- Closes the top of a vertical slide's housing and carries what sits there.
- Datum: housing centre (u) and its back face (w, forward).
- Housing: walls inside at u ±43, ending at w 58; floor at w 11 (w 10 within u ±34), with a trough 38.3 wide at w 10, narrowing to 28 at w 4. M3 screws come through the walls at w 18 and 38, 4 mm below the top end.
- Front cover: back at w 64, M3 at u ±12. The slide's arms pass beside it.
- Carriage: stops 13 mm below the housing's end on a 5 mm buffer, M4 at (27, 28), with up to 126 N.
- Sensor below: M3 at u -16 and -8, w 32.25.
- Cable-chain bracket above: M4 at u 13 and 27, w 19.
- One lead with its plug: 15 mm at (-26, 50).
- 300 a year.

Between the housing's end and the stopped carriage there are 13 mm, and the buffer takes 5. So the cap is 8 mm thick, flush with the end. I mill it from 6061 plate in two set-ups, the second on a rotary table, and anodise it.

Its outline fills the housing to within 1 mm, with a tongue that closes the trough. In front it stands 6 mm beyond the walls to hold the cover at w 64. The front corners are cut back at a slope, following the line from wall to cover.

Four M3 screws through the walls hold the cap against the buffer's 126 N. The buffer sits toward one wall, so the two screws there take about 51 N each. They enter at mid-thickness, with 2.75 mm of metal left on each side of the tapping hole.

Buffer, sensor and bracket threads go right through the plate. The cover's and the side screws' threads are blind, 7 mm deep.

The model, in build123d:

```python
"""Z top cap. X is the brief's u and Z its w; Y points up, from mid-thickness. So BACK means up here, and DOWN means toward the housing's back."""

from collections import namedtuple
from build123d import *

LEAD_HOLE = 15
HEAD_X, HEAD_Y, HEAD_Z = -110, 470, 356.5
Guide = namedtuple("Guide", "rail_w rail_h pitch block_w block_l height holes thread")
MGN12C = Guide(12, 8, 25, 27, 34.7, 13, (20, 15), 3.5)
Stage = namedtuple("Stage", "name frame pose travel teeth motor idler guide seat rail_u rail_v rail_l block_v clamp_v")
Z = Stage("Z", Plane((HEAD_X, HEAD_Y, HEAD_Z), (1, 0, 0), (0, -1, 0)).location, pose=-30, travel=(-21, 81), teeth=20, motor=77, idler=-82.5,
          guide=MGN12C, seat=10, rail_u=28, rail_v=0, rail_l=190, block_v=24, clamp_v=-2.5)
WEB = 4
SHOULDER = 1
CARRIAGE_W = 23
CARRIAGE_T = 10
SENSOR_HOLES = [(-4, -0.75), (4, -0.75)]
Z_HALF = 46
Z_DEEP = 58
Z_WALL = 3
Z_CAP_T = 8
Z_CAP_SCREW_W = (18, 38)
Z_COVER_W, Z_COVER_BACK, Z_COVER_SCREW_U = 70, 64, 12
Z_SENSOR_U, Z_BUFFER, Z_LEAD = -12, (27, 28), (-26, 50)
BRACKET_X = -90
BRACKET_SCREWS = [(-7, 19), (7, 19)]
DOWN = (0, 0, -1)
BACK = (0, 1, 0)
SIDES = (-1, 1)
PITCH = {3: 0.5, 4: 0.7, 5: 0.8, 6: 1.0, 8: 1.25}
CORE = {3: 2.5, 4: 3.3, 5: 4.2, 6: 5.0, 8: 6.8}
Bore = namedtuple("Bore", "at way d depth tap tap_depth sink kind", defaults=(0, 0, 0, "through"))


def drilled(points, way, d, depth, kind="through"):
    return [Bore(p, way, d, depth, kind=kind) for p in points]


def tapped(points, way, m, depth):
    return [Bore(p, way, CORE[m], depth, m, depth) for p in points]


def blind(points, way, m, depth):
    return [Bore(p, way, CORE[m], depth + 3 * PITCH[m], m, depth, kind="blind") for p in points]


def drill(holes):
    """Cuts a list of holes out of the piece that is being built."""
    cores = [Solid.make_cylinder(h.d / 2, h.depth, Plane(h.at, z_dir=h.way)) for h in holes]
    threads = [Solid.make_cylinder(h.tap / 2, h.tap_depth, Plane(h.at, z_dir=h.way)) for h in holes if h.tap]
    cones = [Solid.make_cone(h.sink / 2, 0, h.sink / 2, Plane(h.at, z_dir=h.way)) for h in holes if h.sink]
    add(cores + threads + cones, mode=Mode.SUBTRACT)


def both_sides(half):
    """An outline from its right half, listed from the bottom up."""
    return [*half, *((-u, w) for u, w in reversed(half))]


def outline(points):
    twice_area = sum(a[0] * b[1] - b[0] * a[1] for a, b in zip(points, [*points[1:], points[0]]))
    return Face(Wire.make_polygon(points if twice_area > 0 else points[::-1]))


def profile(section, length):
    """Extrudes a section, drawn in x and z, both ways along Y."""
    extrude(Plane.XZ * section, length / 2, both=True)


CARRIAGE_TOP = CARRIAGE_W + CARRIAGE_T
Z_RIB, Z_INNER = Z.seat + SHOULDER, Z_HALF - Z_WALL
Z_CAP_HOLES = [*(h for s in SIDES for h in blind([(s * Z_INNER, 0, w) for w in Z_CAP_SCREW_W], (-s, 0, 0), 3, 7)),
               *blind([(s * Z_COVER_SCREW_U, 0, Z_COVER_BACK) for s in SIDES], DOWN, 3, 7), *tapped([(Z_BUFFER[0], -Z_CAP_T / 2, Z_BUFFER[1])], BACK, 4, Z_CAP_T)]
Z_TOP_HOLES = [*Z_CAP_HOLES, *tapped([(BRACKET_X - HEAD_X + u, -Z_CAP_T / 2, w) for u, w in BRACKET_SCREWS], BACK, 4, Z_CAP_T),
               *tapped([(Z_SENSOR_U + u, -Z_CAP_T / 2, CARRIAGE_TOP + w) for u, w in SENSOR_HOLES], BACK, 3, Z_CAP_T),
               *drilled([(Z_LEAD[0], -Z_CAP_T / 2, Z_LEAD[1])], BACK, LEAD_HOLE, Z_CAP_T)]


def z_cap_outline():
    with BuildSketch() as cap:
        add(outline(both_sides([(13.5, WEB + 0.3), (19.3, Z_RIB), (Z_INNER, Z_RIB), (Z_INNER, Z_DEEP - 2), (Z_COVER_W / 2 - 1, Z_COVER_BACK)])))
        fillet([v for v in cap.vertices() if abs(v.Y - Z_RIB) < 0.01 and abs(v.X) < Z_INNER - 1], 4.5)
    return cap.sketch


with BuildPart() as cap:
    profile(z_cap_outline(), Z_CAP_T)
    drill(Z_TOP_HOLES)

result = cap.part
```
